One retaining disc is to serve two places on a robot's base axis, each time under an M10 cap screw on the centre line.

- On a motor shaft it keeps a spur pinion from creeping off. The pinion's bore is 32 mm and opens into a 40 mm counterbore; the disc sits on that step. The shaft ends 1 mm below the step. There is no end thrust.
- On a bracket it closes both ends of a tie rod. The rod lies in a 30 mm hole and ends 0.5 mm inside the wall's outer face. When the axis hits its stop with 65 kN, the struck wall can carry 55 kN alone. The rod passes the rest to the other wall, so the disc must hold at least 10 kN, once.

Both bores have 0.5 mm chamfers. The pinion runs in grease and the bracket stands in the open. We need 900 a year.

The counterbore decides the diameter: 39 mm leaves 0.5 mm all round and still seats on 3 mm of the pinion's step outside the chamfer. On the bracket the same disc overlaps the hole by 4 mm.

Thickness comes from the tie rod. The wall pushes at a mean radius of 17.5 mm and the screw's head holds at 8, so the disc wants to dish. In mild steel S235, 5 mm thick, with 14 mm of metal between hole and rim, it gives way at about 2π x 235 x 5²/4 x 14 / 9.5 = 13.6 kN, above the 10 asked; 4 mm would give way at 8.7. It may still bend a little, so it is looked at after a hit.

The disc can't take an M10 screw's full torque. Both places leave a gap under it, and a class 12.9 screw at about 80 N m pulls with some 40 kN, three times what dishes the disc. Its screws are therefore tightened to 15 N m only, which clamps with about 7.5 kN, and are secured with thread lock.

The centre hole is 11 mm, normal clearance for M10. With a flat disc and one hole, laser cutting from plate does the whole shape. Tumbling takes off the burr, which matters beside gears, and blackening is enough in grease. On the bracket, in the open, blackened steel rusts once it is dry, so those discs are oiled when they are fitted and at each service.

The model, in OpenSCAD:

```openscad
// Pinion washer. On the J1 motor's shaft, and on both ends of the stop's rod

$fn = 96;

CLEAR_10 = 11;
PINION_WASHER_T = 5;
eps = 0.01;

difference() {
    cylinder(r = 19.5, h = PINION_WASHER_T);
    translate([0, 0, -eps])
        cylinder(d = CLEAR_10, h = PINION_WASHER_T + 2 * eps);
}
```
